One of two jaws that take a plastic sprue, about 4 mm thick, at every shot of a moulding machine. Datum: its pivot axis with the jaw shut, x toward the sprue.

- It turns 17° on a 4 mm dowel, greased, in a slot 8.2 mm wide.
- The jaws meet on a line 8 mm to the inner side of the pivot. The sprue lies on it at x = 36.
- A hardened wedge pushes a tail outward. It needs a round end of 4 mm radius, centred at x = -12.
- A spring, 4 mm across, pushes the jaws apart at x = 9 on the meeting line. It must stay in place at all angles.
- Grip: up to 90 N on the sprue.
- The sprue must not slide along the jaw.
- A million strokes a year; 100 pieces.

The wedge rubs on the tail a million times a year, so I choose 42CrMo4, milled to shape, hardened through, ground at the pivot and blackened.

The jaw is 8 mm thick, with 0.2 of play in the slot. The bore is 4.05 mm for the greased dowel. The weakest section is there, 8 mm deep less the bore: 90 N × 36 mm / 74 mm³ = 44 MPa, which is low for hardened steel.

It ends at x = 42, which leaves 6 mm beyond the sprue. Its back tapers to a 5 mm tip, so the open jaw takes less room. Twelve grooves at 2 mm pitch, 0.85 deep, tooth the outer part of the face. They run along the sprue and stop it from sliding along the jaw.

The spring sits in a drilled seat, 5 mm across and 5 deep. It leans by 8.5°, half the opening, so that the two seats line up at mid travel and the spring bends least.

The part in FreeCAD (millimetres):

```python
"""Jaw."""

import math
import FreeCAD as App
import Part
from FreeCAD import Vector

BREAK = 0.3  # broken edges and small lead-ins
JAW_OPEN = 17
JAW_L, JAW_T, JAW_TIP, JAW_TAPER = 42, 8, 5, 29
TEETH, TOOTH_PITCH, TOOTH_DEPTH = 12, 2, 0.85
PIVOT_Y, TAIL_L, TAIL_R, HEEL_R = 8, 12, 4, 3.5
PIVOT_HOLE = 4.05
NEST_X, NEST_D, NEST_DEPTH, NEST_LEAN = 9, 5, 5, JAW_OPEN / 2  # its drilled seats lie in line when the jaws are half open
TOOTH_GAPS = [JAW_L - k * TOOTH_PITCH for k in range(1, TEETH + 1)]
NEST_MOUTH = Vector(NEST_X, -PIVOT_Y, 0)
NEST_WAY = App.Rotation(Vector(0, 0, 1), -NEST_LEAN).multVec(Vector(0, 1, 0))
NEST_SLOPE = math.tan(math.radians(31))


def jaw_outline():
    """A jaw seen along its pivot, shut: the teeth lie on -y, the tail's round end on -x."""
    # the heel turns by 45 degrees
    turn = math.radians(45)
    centre = Vector(-HEEL_R * math.tan(turn / 2), -TAIL_R - HEEL_R, 0)
    heel = [centre + Vector(math.sin(a), math.cos(a), 0) * HEEL_R for a in (0, turn / 2, turn)]
    tail = [Vector(-TAIL_L, TAIL_R, 0), Vector(-TAIL_L - TAIL_R, 0, 0), Vector(-TAIL_L, -TAIL_R, 0)]
    front = Part.makePolygon([
        heel[2],
        Vector(PIVOT_Y - TAIL_R, -PIVOT_Y, 0),
        Vector(JAW_L, -PIVOT_Y, 0),
        Vector(JAW_L, JAW_TIP - PIVOT_Y, 0),
        Vector(JAW_L - JAW_TAPER, TAIL_R, 0),
        tail[0],
    ])
    edges = front.Edges + [
        Part.Arc(*tail).toShape(),
        Part.LineSegment(tail[2], heel[0]).toShape(),
        Part.Arc(*heel).toShape(),
    ]
    return Part.Face(Part.Wire(edges))


gaps = TOOTH_GAPS

jaw = jaw_outline().translated(Vector(0, 0, -JAW_T / 2)).extrude(Vector(0, 0, JAW_T))

jaw = jaw.cut(Part.makeCylinder(PIVOT_HOLE / 2, 2 * JAW_T, Vector(0, 0, -JAW_T)))
for side in (-1, 1):
    jaw = jaw.cut(Part.makeCone(PIVOT_HOLE / 2, PIVOT_HOLE / 2 + BREAK, BREAK,
                                Vector(0, 0, side * (JAW_T / 2 - BREAK)), Vector(0, 0, side)))

# the jaw spring's seat
jaw = jaw.cut(Part.makeCylinder(NEST_D / 2, NEST_DEPTH + 1, NEST_MOUTH - NEST_WAY, NEST_WAY))
jaw = jaw.cut(Part.makeCone(NEST_D / 2, 0, NEST_SLOPE * NEST_D / 2, NEST_MOUTH + NEST_WAY * NEST_DEPTH, NEST_WAY))

for x in gaps:
    gap = Part.makePolygon([
        Vector(x + TOOTH_DEPTH, -PIVOT_Y, -JAW_T),
        Vector(x, -PIVOT_Y + TOOTH_DEPTH, -JAW_T),
        Vector(x - TOOTH_DEPTH, -PIVOT_Y, -JAW_T),
        Vector(x, -PIVOT_Y - TOOTH_DEPTH, -JAW_T),
        Vector(x + TOOTH_DEPTH, -PIVOT_Y, -JAW_T),
    ])
    jaw = jaw.cut(Part.Face(gap).extrude(Vector(0, 0, 2 * JAW_T)))

result = jaw
Part.show(result)
```
